Inside the soft sleeve of a prosthetic thumb, the metal housing stops short, and this part stiffens the rest. It hangs on a 4 mm dowel between two ears 10.1 mm apart, whose ends are rounded about it with a radius of 2.9 mm. From the dowel's axis, the housing is 12.6 mm wide, its underside lies 7.1 mm down and its back 5.1 mm up, with a step 2.2 mm deep over the last 9.5 mm, and its end wall is 4.8 mm behind. A 10 mm motor, centred 1 mm below the axis, ends 6 mm behind; its leads come out on one side, from 1.8 mm off the middle plane outward. The sleeve ends 28 mm ahead. A grip pushes the pad backward with 11 N, 15 mm ahead of the dowel, and knocks come from behind too. One per hand, 200 a year.

One dowel can't stop the part from turning, so its shape must. In a grip, 11 N x 15 mm = 165 N mm presses a roof, which reaches 9.4 mm back into the step, onto the housing: about 18 N at its end. A knock on the thumb's back turns it the other way, and then a heel 6 mm wide meets the housing's end wall. The heel stops 1.5 mm off the middle plane on the leads' side, so they can pass.

Ahead of the dowel a wedge 9 mm wide tapers over 18 mm and leaves 10 mm of soft sleeve at the tip. The roof is hollowed over the motor.

With these loads PA12 is strong enough, and laser sintering makes roof, heel and wedge in one piece without a mould, which 200 a year wouldn't repay. Only the dowel's hole is reamed, to 4.1 mm.

The model, in FreeCAD:

```python
"""Thumb core."""

import math

import FreeCAD as App
import Part
from FreeCAD import Vector

MODULE = 0.5
TEETH = 20
WORM_D = 6
SECTOR_R = MODULE * TEETH / 2
CENTRES = SECTOR_R + WORM_D / 2
MOTOR_D = 10
HALF_W, TOP, BOTTOM, CORNER_R = 6.3, 14.1, 1.9, 4
MIDDLE_Z, EAR_R, EAR_Y = 9, 2.9, 5.05
LID_L = 9.5
HEEL_BACK = 4.65
NOSE_BACK = 4.1
LID_HOLE_D = 4.1
STRETCH = 0.2
THUMB_HEEL_Y, THUMB_HEEL_Z = (-4.5, 1.5), (BOTTOM + STRETCH - MIDDLE_Z, -3.5)  # the core's heel, beside the leads' way out
SIDES = (1, -1)


def polar(r, degrees):
    return r * math.cos(math.radians(degrees)), r * math.sin(math.radians(degrees))


def outline(corners):
    """A polygon of (x, z)."""
    points = [Vector(x, 0, z) for x, z in corners]
    return Part.Face(Part.makePolygon(points + points[:1]))


def hull(circles):
    """The outline drawn taut round circles (x, z, radius), which are listed anticlockwise."""
    pairs = list(zip(circles, circles[1:] + circles[:1]))
    normals = [math.degrees(math.atan2(b[1] - a[1], b[0] - a[0]) - math.acos((a[2] - b[2]) / math.dist(a[:2], b[:2]))) for a, b in pairs]

    def point(circle, degrees):
        dx, dz = polar(circle[2], degrees)
        return Vector(circle[0] + dx, 0, circle[1] + dz)

    edges = []
    for (a, b), normal, following in zip(pairs, normals, normals[1:] + normals[:1]):
        edges.append(Part.LineSegment(point(a, normal), point(b, normal)).toShape())
        if b[2]:
            sweep = (following - normal) % 360
            edges.append(Part.Arc(point(b, normal), point(b, normal + sweep / 2), point(b, normal + sweep)).toShape())
    return Part.Face(Part.Wire(edges))


def along_y(face, y0, y1):
    """Extrudes a face drawn in x, z."""
    return face.translated(Vector(0, y0, 0)).extrude(Vector(0, y1 - y0, 0))


def box(x, y, z):
    """A box between the (low, high) limits on each axis."""
    return Part.makeBox(x[1] - x[0], y[1] - y[0], z[1] - z[0], Vector(x[0], y[0], z[0]))


def lid():
    """The rounded nose that closes a housing, between its ears."""
    r = TOP - MIDDLE_Z
    width = (-HALF_W, HALF_W)
    rounded = along_y(hull([(0.1 - LID_L, -r, 0), (0, 0, r), (0.1 - LID_L, r, 0)]), *width)
    rims = [e for e in rounded.Edges
            if abs(abs(e.CenterOfMass.y) - HALF_W) < 0.01 and e.CenterOfMass.x > 0.2 - LID_L]
    rounded = rounded.makeFillet(CORNER_R, rims)
    rounded = rounded.cut(box((-LID_L, -NOSE_BACK), width, (-r, EAR_R + 0.05)))
    rounded = rounded.cut(Part.makeCylinder(MOTOR_D / 2 + 0.1, LID_L - NOSE_BACK, Vector(-LID_L, 0, CENTRES - MIDDLE_Z), Vector(1, 0, 0)))
    rounded = rounded.cut(along_y(outline([(0.2, -r - 0.1), (-NOSE_BACK, 1 - r), (-NOSE_BACK, -r - 0.1)]), *width))  # bevels the nose's underside
    heel = box((-HEEL_BACK, -NOSE_BACK), (0.2 - EAR_Y, -2.5), (1 - r, -1.5))  # this heel keeps it from tipping
    return rounded.fuse(heel).removeSplitter()


def ear_seats():
    seat_outline = hull([(-LID_L, -6, 0), (EAR_R + 0.05, -6, 0), (0, 0, EAR_R + 0.05), (-LID_L, EAR_R + 0.05, 0)])
    seats = [along_y(seat_outline, side * (EAR_Y - 0.2), side * HALF_W) for side in SIDES]
    hole = Part.makeCylinder(LID_HOLE_D / 2, 2 * HALF_W, Vector(0, -HALF_W, 0), Vector(0, 1, 0))
    return seats + [hole]


def thumb_bone():
    return along_y(hull([(0, -5, 0), (16, -5, 2), (0, 4.5, 0)]), -4.5, 4.5)


core = lid().fuse(thumb_bone()).removeSplitter()
core = core.fuse(box((-HEEL_BACK, 0), THUMB_HEEL_Y, THUMB_HEEL_Z)).removeSplitter()  # a load on the thumb's back presses it on the housing's end
for cutter in ear_seats():
    core = core.cut(cutter)

result = core.removeSplitter()
Part.show(result)
```
